- Joins a robot's upper arm to its forearm and houses the forearm's roll drive.
- Datum: elbow axis (along y) at mid-width; x forward, z up.
- Upper-arm cheeks at y = ±56.
- Elbow gear's cover, face at y = −52: Ø62 rim, twelve M3 on Ø54, Ø24 boss 8 mm long.
- Support bearing Ø65 × 7, from y = 47 to 54.
- Roll axis at z = 70. Its gear: Ø80, seat at x = 102, eight M3 on Ø74.
- Roll motor: 40 mm square, 112 long, face at x = 64, z = 114; its plate takes four M4 at x = 68.8.
- A Ø14 cable bunch enters along the elbow axis and leaves along the roll axis.
- A Ø22 stop bush on the upper arm, 63 mm from the elbow axis, must be met at +72° and −92°. At elbow zero it stands at x = −4.9, z = −62.8, from y = −56 to −41.
- Elbow zero: forearm square to the upper arm, plus is downward; a Ø3 pin through the upper arm enters at z = 44. Roll zero: a gauge with two Ø3 pins, one of them at x = 126.
- Also carries a clip for the cables (M3), the roll motor's connector (M3), an earth stud (M4) and, at x = 53, z = −4, the zero screw (M5).
- Load: 55 N m peak about the elbow.
- 400 a year.

Two crossing axes, a motor and a cable loop have to share one stiff shell. A hollow casting does that in one piece: A356 in sand, with 5 mm walls and cored inside. A barrel round the elbow axis flows into a box and a forward neck.

The neck is Ø95 mm, which leaves 7.5 mm round the Ø80 gear seat. The gear's screws reach 8 mm into 9 mm of thread, over two and a half diameters.

The top and upper rear are open, so motor, belt and cables go in by hand; four lugs carry the pillars of a separate cover. The barrel's faces are milled at ±54 mm, 2 mm clear of the cheeks.

The bearing seat is 0.03 mm over size, for a retaining compound that holds the ring warm or cold. On the drive side a Ø19 boss in front and a rib behind stand about 53 mm from the axis, and each meets the stop bush at one end of the travel.

Boss and rib both run on to y = 0, where the mould parts, with 1° of draft. The bush needs the boss only as far as y = −41, but a boss that ended at y = −40 would be an undercut: it stands 13 mm proud of the barrel, and would lock the pattern in the sand.

The part in build123d (millimetres):

```python
"""Elbow. Of the robot's axes J1 to J6, J3 is the elbow axis and J4 the roll axis."""

import math
from typing import NamedTuple
from build123d import *

ELBOW_OFFSET = 70
J3_RANGE = (-90, 70)
OVERRUN = 2  # degrees from a software limit to the stop bush
DRAFT = 1
SHUT_OFF = 3  # the lean of a moulding's edge where its mould's halves shut on each other
LEAD_IN = 0.5
BOND = 0.03  # on the diameter of a support bearing's seat, for the retaining compound that holds it warm or cold
X, Y, Z = Vector(1, 0, 0), Vector(0, 1, 0), Vector(0, 0, 1)
AIR_THREAD = 9.728  # G1/8
PITCH = {3: 0.5, 4: 0.7, 5: 0.8, 6: 1, 8: 1.25, 10: 1.5, 12: 1, AIR_THREAD: 0.907}  # M12 is fine
CLEAR = {3: 3.4, 4: 4.5, 5: 5.5, 6: 6.6, 10: 11}


class Gear(NamedTuple):
    """Hat-type strain wave unit along z, the flexspline's brim on z = 0."""

    size: int
    ratio: int
    outer_d: float
    outer_pcd: float
    outer_length: float
    inner_d: float
    inner_pcd: float
    length: float
    cup_d: float
    screw: int
    screws: int
    shaft_d: float
    grams: int
    hollow: float = 0  # bore of a hollow input shaft
    lid: float = 0  # thickness of a closed output end
    shaft_end: float = 0  # where a motor's shaft bottoms in the wave generator
    hub: float = 0  # the ground hub of such a wave generator, on which the lip seal runs
    outputs: int = 12  # tapped holes in the output face
    series: str = "standard"


class Pulley(NamedTuple):
    """Hobbed HTD 5M pulley along z, its one flange on z = 0."""

    teeth: int
    bore: float
    key: float = 0
    belt: float = 9  # width
    length: float = 13


class Bearing(NamedTuple):
    name: str
    bore: float
    outer_d: float
    width: float
    grams: int


def belt_centres(length, small, large):
    free, step = length - BELT_PITCH * (small.teeth + large.teeth) / 2, BELT_PITCH * (large.teeth - small.teeth) / math.pi
    return round((free + math.sqrt(free**2 - 2 * step**2)) / 4, 2)


GEAR_1 = Gear(25, 80, 110, 102, 22, 88, 77, 34, 63, 4, 12, 38, 2100, hollow=29, lid=3)
GEAR_3 = Gear(17, 100, 80, 74, 17, 62, 54, 27, 43, 3, 12, 8, 520, series="high-torque")
GEAR_4 = Gear(17, 50, 80, 74, 17, 62, 54, 27, 43, 3, 8, 25, 850, hollow=19, lid=3, outputs=8, series="high-torque")  # sealed, and so takes 0.3 N m to turn
GEAR_5 = Gear(14, 80, 70, 64, 16.5, 50, 44, 23.5, 35, 3, 12, 8, 410, outputs=8)
HOLLOW_TAIL = 26  # a hollow input shaft stands out this far behind the brim
BELT_PITCH = 5
J1_MOTOR_PULLEY, J1_GEAR_PULLEY = Pulley(24, 14, 5), Pulley(32, GEAR_1.shaft_d)
J3_MOTOR_PULLEY, INPUT_PULLEY = Pulley(20, 14, 5), Pulley(20, GEAR_3.shaft_d)
J4_MOTOR_PULLEY, J4_GEAR_PULLEY = Pulley(20, 8, 3), Pulley(30, GEAR_4.shaft_d)
J5_MOTOR_PULLEY, J5_GEAR_PULLEY = Pulley(20, 8, 3, 6, 9.5), Pulley(20, GEAR_5.shaft_d, 0, 6, 9.5)
STAGES = {1: (235, J1_MOTOR_PULLEY, J1_GEAR_PULLEY), 3: (400, J3_MOTOR_PULLEY, INPUT_PULLEY), 4: (215, J4_MOTOR_PULLEY, J4_GEAR_PULLEY), 5: (310, J5_MOTOR_PULLEY, J5_GEAR_PULLEY)}  # belt and pulleys
J1_CENTRES, J3_CENTRES, J4_CENTRES, J5_CENTRES = (belt_centres(*stage) for stage in STAGES.values())
PULLEY_AT = {1: 17, 3: 17, 4: 12, 5: 15.5}  # from a motor's flange to its pulley
PLATE = 4.76
BEARING_3 = Bearing("6810", 50, 65, 7, 52)
TAIL_BOSS_D = 24
CLIP_REACH = 16
ZERO_PIN = 3  # at each axis's zero two reamed holes line up: for a pin on J1, J2, J3 and J5, for a gauge with two pins on J4 and J6
BUFFER_D = 22


def band(circles, inset=0):
    """The face inside a band drawn anticlockwise round circles (x, y, r); a negative r is a hollow corner."""
    rings = [(Vector(x, y), r - inset) for x, y, r in circles]
    pairs = list(zip(rings, rings[1:] + rings[:1]))
    ways = [math.atan2((b - a).Y, (b - a).X) - math.acos((ra - rb) / (b - a).length) for (a, ra), (b, rb) in pairs]
    edges = []
    for k, ((a, ra), (b, rb)) in enumerate(pairs):
        start, end = ways[k - 1], ways[k]
        sweep = (end - start) % math.tau if ra > 0 else -((start - end) % math.tau)
        first, middle, last = (Vector(math.cos(t), math.sin(t)) for t in (start, start + sweep / 2, end))
        edges += [Edge.make_three_point_arc(a + first * ra, a + middle * ra, a + last * ra), Edge.make_line(a + last * ra, b + last * rb)]
    return Face(Wire(edges))


def corners(x0, x1, y0, y1, r):
    return [(x0 + r, y0 + r, r), (x1 - r, y0 + r, r), (x1 - r, y1 - r, r), (x0 + r, y1 - r, r)]


def side(y):
    """The plane at y, with x to the right and z up."""
    return Plane.XZ.offset(-y)


def prism(face, y0, y1, taper=DRAFT):
    """An outline in x and z, drawn from y0 to y1 with draft."""
    placed = side(y0) * face
    if not taper:
        return Solid.extrude(placed, Y * (y1 - y0))
    return Solid.extrude_taper(placed if placed.normal_at().Y * (y1 - y0) > 0 else -placed, Y * (y1 - y0), taper)


def both_sides(half):
    return half.fuse(half.mirror(Plane.XZ))


def block(x0, x1, y0, y1, z0, z1):
    return Solid.make_box(x1 - x0, y1 - y0, z1 - z0, Plane((x0, y0, z0)))


def rod(d, a, b, taper=0):
    """A cylinder from a to b, or with taper a boss that is d across at b."""
    a, b = Vector(a), Vector(b)
    plane, length = Plane(a, z_dir=b - a), (b - a).length
    return Solid.make_cone(d / 2 + length * math.tan(math.radians(taper)), d / 2, length, plane) if taper else Solid.make_cylinder(d / 2, length, plane)


def spun(profile, at=(0, 0, 0), way=Z):
    """An outline of (radius, height) turned about an axis."""
    face = Face(Wire.make_polygon([(r, 0, z) for r, z in profile]))
    return Plane(Vector(at), z_dir=way) * Solid.revolve(face, 360, Axis.Z)


def edges_at(shape, axis, value):
    return shape.edges().filter_by(lambda e: all(abs(e.position_at(t).dot(axis) - value) < 0.01 for t in (0, 0.5, 1)))


def blended(a, b, radius):
    """Two bodies joined with a fillet where they meet."""
    joined = a.fuse(b)
    seam = [e for e in joined.edges() if all(a.shell().distance_to(p) < 0.01 and b.shell().distance_to(p) < 0.01 for p in (e.position_at(0.3), e.position_at(0.7)))]
    return joined.fillet(radius, seam)


def frame(origin, z, x):
    return Plane(Vector(origin), x_dir=x, z_dir=z).location


def polar(radius, degrees, z=0):
    return Vector(radius * math.cos(math.radians(degrees)), radius * math.sin(math.radians(degrees)), z)


def circle_of(pcd, count, z=0, place=Location()):
    """Points on a bolt circle, the first half a step from x."""
    return [(place * Pos(polar(pcd / 2, (k + 0.5) * 360 / count, z))).position for k in range(count)]


class Holes(NamedTuple):
    """Like holes from the points `at` along `way`. kind: drill, tap, ream, sink (countersunk), spot (flat floor at `at`) or bore."""

    kind: str
    at: list
    way: Vector
    d: float
    depth: float
    through: bool = True

    @property
    def pilot(self):
        return round(self.d - PITCH[self.d], 1) if self.kind == "tap" else round(self.d - 0.2, 1) if self.kind == "ream" else self.d

    @property
    def drilled(self):
        """Depth of the drill's full diameter."""
        return self.depth + (0.5 if self.through else 2 * PITCH[self.d] if self.kind == "tap" else 1 if self.kind == "ream" else 0)

    def solids(self):
        r, core = self.d / 2, self.pilot / 2
        if self.kind == "spot":
            profile = [(r, -self.depth), (r, 0)]
        elif self.kind == "bore":
            profile = [(r + LEAD_IN, 0), (r, LEAD_IN), (r, self.depth)]
        elif self.kind == "sink":
            head = 1.12 * math.floor(self.d)  # ISO 10642
            profile = [(head, 0), (r, head - r), (r, self.drilled)]
        elif self.through:
            profile = [(r, -0.5), (r, self.drilled)]
        else:
            step = [(r, self.depth), (core, self.depth)] if core < r else []
            profile = [(r, -0.5), *step, (core, self.drilled)]
        point = 0 if self.through else 0.6 * core
        return [spun([(0, profile[0][1]), *profile, (0, profile[-1][1] + point)], p, self.way) for p in self.at]


def cut(features):
    """Takes a table of holes out of the part that is being built."""
    for kinds in (("bore", "spot"), ("drill", "tap", "ream", "sink")):
        tools = [solid for holes in features.values() if holes.kind in kinds for solid in holes.solids()]
        if tools:
            add(tools, mode=Mode.SUBTRACT)


def on(place, spots, z=0):
    return [(place * Pos(x, y, z)).position for x, y in spots]


HEAD_HALF = 54
J3_ZERO = 44  # over the elbow
ZERO_BOSS, BOSS_D, J3_STOP_RADIUS = Vector(53, -HEAD_HALF, -4), 19, 63
BOSS_RADIUS, BOSS_ANGLE = math.hypot(ZERO_BOSS.X, ZERO_BOSS.Z), math.degrees(math.atan2(ZERO_BOSS.Z, ZERO_BOSS.X))
BOSS_SHORT = math.degrees(math.acos((J3_STOP_RADIUS**2 + BOSS_RADIUS**2 - ((BOSS_D + BUFFER_D) / 2 + 0.2) ** 2) / (2 * J3_STOP_RADIUS * BOSS_RADIUS)))
J3_STOP_ANGLE = BOSS_ANGLE - J3_RANGE[1] - OVERRUN - BOSS_SHORT
STOP_RIB = (side(-HEAD_HALF).location * Pos(polar(BOSS_RADIUS, J3_STOP_ANGLE - BOSS_SHORT + J3_RANGE[0] - OVERRUN))).position
ELBOW_SIDE = [(-56, 44, 25), (77, 43, 23), (73, 117, 26), (-26, 88, 54)]
ELBOW_HALF, ELBOW_EDGE, ELBOW_WALL, BARREL_R = 52.5, 20, 5, 50
NECK_D, NECK_END = 95, 132
SEAM_X = 92
SEAM_Z = 62
SEAM_REAR = 50
BEAD, BEAD_D, BEAD_HALF = Vector(SEAM_X + 2, 0, 132), 6, 30  # along the top of the seam
SEAM_FRONT = [(SEAM_X - 15 + (z - BEAD.Z) * math.tan(math.radians(SHUT_OFF)), z, 15) for z in (SEAM_Z + 15, 170)]  # leans forward about the bead
ELBOW_SEAM = [(-110, SEAM_REAR + 10, 10), (-22, SEAM_REAR + 10, 10), (2, SEAM_Z - 10, -10), *SEAM_FRONT, (-110, 170, 10)]
ROLL = Z * ELBOW_OFFSET
J4_X = 102
J4_GEAR = frame(ROLL + X * J4_X, X, Z)
J4_MOTOR = frame(ROLL + Z * J4_CENTRES + X * (J4_X - HOLLOW_TAIL - PULLEY_AT[4]), X, -Z)
SMALL_SLOTS = [(x, y) for x in (-8, 8) for y in (-29.5, 29.5)]
PILLAR_SPOTS = [Vector(x, y, 48) for x in (-38, 38) for y in (-31, 31)]
J4_ZERO = ROLL + Vector(NECK_END - 6, 0, NECK_D / 2 + 6)
ELBOW_CLAMP = Vector(-41, -CLIP_REACH, 26.5)  # on the floor, so that the harness twists in its whole loop as well as inside the hollow roll gear
J4_CONNECTOR, ELBOW_EARTH = Vector(-8, -42, PILLAR_SPOTS[0].Z), Vector(-56, 26, 34)
ELBOW_HOLES = {
    "J3 pilot": Holes("bore", [-Y * HEAD_HALF], Y, GEAR_3.inner_d, 2),
    "J3 screws": Holes("drill", circle_of(GEAR_3.inner_pcd, GEAR_3.outputs, 0, frame(-Y * (HEAD_HALF - 2), Y, Z)), Y, CLEAR[3], 7),
    "cover boss": Holes("bore", [-Y * (HEAD_HALF - 2)], Y, TAIL_BOSS_D + 1, 8),
    "J3 zero pin": Holes("ream", [(0, -HEAD_HALF, J3_ZERO)], Y, ZERO_PIN, 5, False),
    "J4 zero pin": Holes("ream", [J4_ZERO], -Z, ZERO_PIN, 6, False),
    "zero screw": Holes("tap", [ZERO_BOSS + Y * 3], Y, 5, 7, False),
    "zero screw seat": Holes("spot", [ZERO_BOSS + Y * 3], Y, 10.5, 5),
    "bearing seat": Holes("bore", [Y * HEAD_HALF], -Y, BEARING_3.outer_d + BOND, BEARING_3.width),
    "J3 screw seats": Holes("spot", circle_of(GEAR_3.inner_pcd, GEAR_3.outputs, 6, frame(-Y * (HEAD_HALF - 2), Y, Z)), -Y, 7.5, 3),
    "J4 seat": Holes("bore", [ROLL + X * NECK_END], -X, GEAR_4.outer_d, NECK_END - J4_X),
    "J4 screws": Holes("tap", circle_of(GEAR_4.outer_pcd, GEAR_4.screws, 0, J4_GEAR), -X, 3, J4_X - SEAM_X - 1),
    "motor bosses": Holes("spot", on(J4_MOTOR, SMALL_SLOTS, PLATE), X, 12, 3),
    "motor screws": Holes("tap", on(J4_MOTOR, SMALL_SLOTS, PLATE), X, 4, 9, False),
    "pillar seats": Holes("spot", [*PILLAR_SPOTS, J4_CONNECTOR], -Z, 10, 3),
    "pillars": Holes("tap", PILLAR_SPOTS, -Z, 4, 9),
    "clamp seat": Holes("spot", [ELBOW_CLAMP], -Z, 10, 3),
    "clip screw": Holes("tap", [ELBOW_CLAMP], -Z, 3, 6.5, False),
    "connector screw": Holes("tap", [J4_CONNECTOR], -Z, 3, 7, False),
    "earth seat": Holes("spot", [ELBOW_EARTH], -Z, 11, 3),
    "earth stud": Holes("tap", [ELBOW_EARTH], -Z, 4, 8, False),
}


def elbow_form(inset=0):
    """The -y half of the elbow's box: drafted from y = 0 for the casting, and upward for the cover."""
    slab = prism(band(ELBOW_SIDE, inset - 0.5), 3, inset - ELBOW_HALF, 2 * DRAFT)
    slab = slab.fillet(ELBOW_EDGE - inset, edges_at(slab, Y, inset - ELBOW_HALF))
    return slab.rotate(Axis(Z * SEAM_REAR, X), -DRAFT).split(Plane.XZ)


def elbow_body(stock=0):
    """The box flows into the J3 barrel below and the J4 neck in front."""
    half = blended(elbow_form(), rod(NECK_D, ROLL + X * 60, ROLL + X * (NECK_END + stock)) & block(0, 200, -60, 0, 0, 200), 14)
    half = blended(half, rod(2 * BARREL_R - 2, (0, 0, 0), -Y * 75, DRAFT), 8)
    with BuildPart() as body:
        add(half)
        add(block(-100, 200, -HEAD_HALF - stock, 0, -100, 200), mode=Mode.INTERSECT)
        mirror(about=Plane.XZ)
        add(rod(BOSS_D, (ZERO_BOSS.X, 0, ZERO_BOSS.Z), ZERO_BOSS - Y * stock, DRAFT))  # on to the mould's parting, like the rib below, so that the pattern draws
        bead = rod(BEAD_D, BEAD, BEAD - Y * BEAD_HALF, DRAFT)
        add(both_sides(bead.fillet(2.5, edges_at(bead, Y, -BEAD_HALF))))
        add(rod(BOSS_D, (STOP_RIB.X, 0, STOP_RIB.Z), STOP_RIB - Y * stock, DRAFT))
        add(both_sides(prism(band(corners(NECK_END - 12, NECK_END - 0.5, 110, J4_ZERO.Z, 2)), 0, -20, 2)))  # J4 zero mark
    return body.part


def elbow_room(stock=0):
    """The hollow and the open top, less the bosses for the J4 motor, the cover's pillars and the harness."""
    bore, gear = BEARING_3.outer_d / 2 - 1.5, GEAR_4.outer_d / 2 - 2
    with BuildPart() as room:
        add(both_sides(elbow_form(ELBOW_WALL)))
        add(block(-100, SEAM_X + 1, -60, 60, 0, 200), mode=Mode.INTERSECT)
        add([rod(2 * BARREL_R, Y * a, Y * b) for a, b in ((-60, 9 - HEAD_HALF), (HEAD_HALF - 10, 60))], mode=Mode.SUBTRACT)
        inner = BARREL_R - ELBOW_WALL
        add(spun([(0, 9 - HEAD_HALF), (inner - 4, 9 - HEAD_HALF), (inner, 13 - HEAD_HALF), (inner, HEAD_HALF - 14), (inner - 4, HEAD_HALF - 10), (bore, HEAD_HALF - 10), (bore, 65), (0, 65)], way=Y))
        add(spun([(0, SEAM_X - 5), (30, SEAM_X - 5), (30, J4_X + 2), (gear, J4_X + 2), (gear, NECK_END + 10), (0, NECK_END + 10)], ROLL, X))
        add(prism(band(ELBOW_SEAM), -70, 70, 0))
        add([rod(10, (SEAM_X + 2, p.Y, p.Z), p - X * stock, DRAFT) for p in on(J4_MOTOR, SMALL_SLOTS, PLATE)], mode=Mode.SUBTRACT)
        lugs = [(p, 10.5) for p in PILLAR_SPOTS] + [(J4_CONNECTOR, 14), (ELBOW_EARTH, 14)]
        add([Solid.extrude(Pos(0, 0, p.Z + 1.5) * band([(p.X, p.Y, 4.8), (p.X, math.copysign(ELBOW_HALF - 3, p.Y), 6)]), -Z * high) for p, high in lugs], mode=Mode.SUBTRACT)
        add(rod(9, ELBOW_CLAMP - Z * 11, ELBOW_CLAMP + Z * 1.5), mode=Mode.SUBTRACT)
    return room.part


with BuildPart() as elbow:
    add(elbow_body())
    add(elbow_room(), mode=Mode.SUBTRACT)
    cut(ELBOW_HOLES)

result = elbow.part
```
